This part locks a small network plug into its cage and lets go when a fork is drawn back. Millimetres: y from the tip, z from the plug's underside, x from the centreline.
- Cage hole: catches a triangular tooth at y 45.0, 2.6 wide there, 0.65 below the underside, starting at y 42.35. The cage's tongue must ride over it on insertion.
- Pivot seat: across the floor, y 48.45 to 49.95, z 0; 12.4 long. A floor gap 3.7 wide runs forward from it.
- Keepers fill x 5.4 to 6.15 above the seat, from z 0.75.
- Fork: pushes back from y 47.26 at z 6.5 to 7.5, x up to ±4.1, for 1.4; at most 30 N.
- Two springs, 1.6 across, push forward at y 48.5, x ±3.1, z 4.25; 3.4 N together.
- A cable 4.2 across passes at z 4.25.
- Cable tug 90 N on the tooth. Yearly need: 200,000.

Tooth, lever and pivots make one small solid with fine detail, which suits a zinc die casting, tumbled and nickel plated.

It is a bell crank. The fork moves it 1.4 mm at a height of 6.5 mm, about 12.6°. The tooth's face is 4.1 mm ahead of the pivot, so it rises 0.9 mm and ends about 0.25 mm inside the plug.

The pivots are 1.3 mm thick and 12.2 mm long overall, and bear on the seat close beside the beak, so a tug hardly bends them. The beak is 3.4 mm wide. Behind the tooth it has 4.2 mm² of section with the load 1.1 mm off its middle: roughly 125 MPa at 90 N.

Two uprights, 1.55 x 1.3 mm, pass the cable on each side, with the fork in front and the springs behind. A trough, tilted 11.5°, clears the cable when the tooth is in. The tooth's front slopes so that the tongue rides over it.

CAD program (CadQuery, mm):

```python
"""SFP latch."""

import cadquery as cq

JOINT_Z = 4.25  # height of the cable's axis
DRAFT_OUT = 1
ROOM = 0.2
POST_Y, POST_WIDE, POST_HIGH, POST_TIP = (42.35, 45), 2.6, 0.65, 0.8
PIVOT_Y = 49.1
PIVOT_D = 1.3
PIVOT_LONG = 12.2
LATCH_X, LATCH_Y, LATCH_TOP, HUB_Z = (2.35, 3.9), (47.2, 48.5), 7.3, (0.95, 3)
BEAK_WIDE, BEAK_TOP, TROUGH_TILT = 3.4, (1.1, 2.5), 11.5
NECK_DEEP = 0.15
LEG_D = 4.2


def span(pair):
    return pair[1] - pair[0]


def mid(pair):
    return sum(pair) / 2


r = PIVOT_D / 2

# the pivots, the hub, and two uprights with the fork before them and the springs behind
pivots = cq.Workplane("YZ").center(PIVOT_Y, 0).circle(r).extrude(PIVOT_LONG / 2, both=True)
hub = (
    cq.Workplane("YZ")
    .polyline([
        (PIVOT_Y - r, 0), (PIVOT_Y + r, 0), (LATCH_Y[1], HUB_Z[1]), (LATCH_Y[0], HUB_Z[1]),
        (LATCH_Y[0], HUB_Z[0]), (PIVOT_Y - r, HUB_Z[0]),
    ])
    .close()
    .extrude(LATCH_X[1], both=True)
)
upright = (
    cq.Workplane("XY", origin=(mid(LATCH_X), mid(LATCH_Y), HUB_Z[1]))
    .placeSketch(cq.Sketch().rect(span(LATCH_X), span(LATCH_Y)).vertices().fillet(ROOM))
    .extrude(LATCH_TOP - HUB_Z[1], taper=DRAFT_OUT)
)
latch = pivots.union(hub).union(upright).union(upright.mirror("YZ"))

# the beak, and under it the tooth: a triangle in plan, with a slope that rides over the cage's tongue
beak = (
    cq.Workplane("YZ")
    .polyline([
        (POST_Y[0], NECK_DEEP), (PIVOT_Y, NECK_DEEP), (LATCH_Y[1], BEAK_TOP[1]), (POST_Y[0], BEAK_TOP[0]),
    ])
    .close()
    .extrude(BEAK_WIDE / 2, both=True)
)
tooth = (
    cq.Workplane("XY", origin=(0, 0, -POST_HIGH))
    .polyline([
        (-POST_TIP / 2, POST_Y[0]), (POST_TIP / 2, POST_Y[0]),
        (POST_WIDE / 2, POST_Y[1]), (-POST_WIDE / 2, POST_Y[1]),
    ])
    .close()
    .extrude(POST_HIGH + NECK_DEEP)
)
slope = (
    cq.Workplane("YZ")
    .polyline([(POST_Y[0], -POST_HIGH), (POST_Y[1] - POST_TIP, -POST_HIGH), (POST_Y[0], NECK_DEEP)])
    .close()
    .extrude(POST_WIDE, both=True)
)
latch = latch.union(beak).union(tooth).cut(slope)

# a trough that clears the cable when the tooth is in
trough = (
    cq.Workplane("XZ")
    .center(0, JOINT_Z)
    .circle(LEG_D / 2 + ROOM)
    .extrude(3 * (PIVOT_Y - POST_Y[0]) / 2, both=True)
    .rotate((0, 0, 0), (1, 0, 0), TROUGH_TILT)
    .translate((0, PIVOT_Y, 0))
)

result = latch.cut(trough)
```
